We need the pivot for the shoulder and elbow of a light, air-driven arm. Measure along the joint's axis from its middle. On each side the printed nylon fork has an ear from 6 to 10.6 mm and another from 23.4 mm outward. The moving nylon tongue fills 11 to 23 mm. All bores are 5 mm. From 28 mm outward the fork has a hexagonal pocket, 7.4 mm across flats, open to the outside. A second pivot comes in from the other side, so yours must end before the middle.

The joint swings up to 60° either way, dry, indoors. At peak torque each pivot carries up to 150 N across its axis, on the tongue. It must not turn in the fork or creep out, and must come out for service. Eight a year.

The pivot spans two fork ears with the tongue between them, so it is a short beam. At 150 N the bending moment in the middle is about 430 N mm. A 4.7 mm shank then sees 42 MPa, against roughly 65 MPa at yield for acetal. Acetal also runs dry in nylon, and 0.3 mm of play in the 5 mm bore lets it turn freely.

It is turned from hexagon bar. The bar's own 7 mm flats stay as a head 1.5 mm thick, which drops into the pocket and keeps the pin from turning. The shank passes the 22 mm from the head's seat to the inner ear's face. After a gap of 0.3 mm comes a groove, 3.2 mm in diameter and 0.65 mm wide, for a standard E-clip. The groove lies outside the loaded span. A 2 mm tip with a chamfer follows, and ends 3 mm short of the joint's middle, clear of the opposite pin.

CAD program (CadQuery, mm):

```python
"""Hinge pin. Z = 0 is the head's seat, 28 mm from the joint's middle; the shank runs along -Z, toward the middle."""

import math

import cadquery as cq

PIN_D = 5
PIN_PLAY = 0.3
PIN_HEAD = 7
PIN_HEAD_T = 1.5
PIN_TIP = 2
GROOVE_D = 3.2
GROOVE_W = 0.65
GROOVE_GAP = 0.3
LEAF_HALF = 37
FORK_EARS = ((6, 10.6), (23.4, LEAF_HALF))
FORK_SEAT = 28
HINGE_GRIP = FORK_SEAT - FORK_EARS[0][0]
grip = HINGE_GRIP

r, groove = (PIN_D - PIN_PLAY) / 2, -grip - GROOVE_GAP
tip = groove - GROOVE_W - PIN_TIP

shank = (
    cq.Workplane("XZ")
    .polyline([(0, 0), (0, tip), (r - 0.5, tip), (r, tip + 0.5), (r, groove - GROOVE_W), (GROOVE_D / 2, groove - GROOVE_W), (GROOVE_D / 2, groove),
               (r, groove), (r, 0)])
    .close()
    .revolve(360, (0, 0), (0, 1))
)
head = cq.Workplane("XY").polygon(6, PIN_HEAD / math.cos(math.pi / 6)).extrude(PIN_HEAD_T)

result = shank.union(head)
```
